Where a carbon boom is bolted under a plastic wing rib, the plastic would creep and the bolt would come loose. Design the part that carries the bolt's clamping force past the plastic.

Heights are from the boom's top face, upward. The rib rests on that face and is 13 mm thick around the bolt, with a hole of 6.6 mm at the boom, which its draft widens to 6.9 mm at the top. Above 13 mm the hole widens to a well of 8.6 mm. An M4 cap screw comes down the well; its head is 7 mm across. The boom's own wall has a 4.5 mm hole on the same axis, with solid metal behind it.

Clamping force is about 1,200 N. In flight the boom also pulls on the rib through this bolt, with up to 100 N. The part is glued in and must not drop out when the bolt is removed. Each drone has four, so 1,600 a year.

Two loads pass here, and each gets its own face. Clamping goes from the screw's head straight down a tube to the boom. For that the shank is 13.2 mm long, within 0.05 mm either way, so that it stands on the boom itself. A shank of 13 mm, equal to the plastic's thickness, fails where the rib is moulded too thick: at 0.1 mm over, the flange lands first and the plastic takes much of the clamping. Even in that rib, 13.2 mm reaches the boom with at least 0.05 mm to spare. The sleeve is glued in with the rib set on a flat bar in the boom's place, and is pushed down to the bar: its end is then flush with the rib's seat, and glue fills the gap under the flange. Pushed down to the flange instead, it would hold the rib off the boom.

The shank is 6.5 mm outside with a 4.2 mm bore for the M4 screw. The bore's edge under the head is countersunk to 4.8 mm, because the fillet below an M4 cap head may be 4.7 mm across: the head would ride on a sharp edge, and the bolt would slacken as it gives. Its lower edge is chamfered by 0.3 mm, to enter the hole. It bears on the boom in a ring from 4.5 to 5.9 mm: 1,200 N over 11.4 mm² is 105 MPa, less than half of what the sleeve's 6061-T6 yields at. The boom's carbon is the weaker side: squeezed across its fibres, carbon in epoxy takes about 200 MPa, so it holds with a factor of 1.9.

The boom's pull goes into the rib through a flange, 8.4 mm across and 1 mm thick, at the bottom of the well. On the plastic it presses with 100 N over 18 mm², about 5.5 MPa. The flange also carries the whole of the screw's head.

All of it is round, so it is turned from bar.

The part in build123d (millimetres):

```python
"""Rib sleeve, drawn upside down: z is 0 at the flange's underside and runs down to the boom. BOOM_Z and BOLT_Z are heights above the floor."""

from build123d import *

BOOM_Z = 137
BOOM = 20
BOOM_TOP = BOOM_Z + BOOM / 2
BOLT_Z = 160
SLEEVE_D, SLEEVE_BORE, SLEEVE_FLANGE, SLEEVE_RIM, SLEEVE_EDGE = 6.5, 4.2, 8.4, 1, 0.3
SLEEVE_OVER = 0.2  # longer than the rib is thick, so that it reaches the boom in a thick rib too
SLEEVE_SINK = 0.3  # countersink at 45 degrees, clear of the fillet under the screw's head


def outline(points, radius=0):
    with BuildSketch() as sketch:
        with BuildLine():
            Polyline(*points, close=True)
        make_face()
        if radius:
            fillet(sketch.vertices(), radius)
    return sketch.sketch


length, bore, shank, flange = BOLT_Z - BOOM_TOP + SLEEVE_OVER, SLEEVE_BORE / 2, SLEEVE_D / 2, SLEEVE_FLANGE / 2
with BuildPart() as sleeve:
    with BuildSketch(Plane.XZ):
        add(outline([(bore, SLEEVE_SINK - SLEEVE_RIM), (bore + SLEEVE_SINK, -SLEEVE_RIM), (flange, -SLEEVE_RIM), (flange, 0), (shank, 0), (shank, length - SLEEVE_EDGE), (shank - SLEEVE_EDGE, length), (bore, length)]))
    revolve(axis=Axis.Z)

result = sleeve.part
```
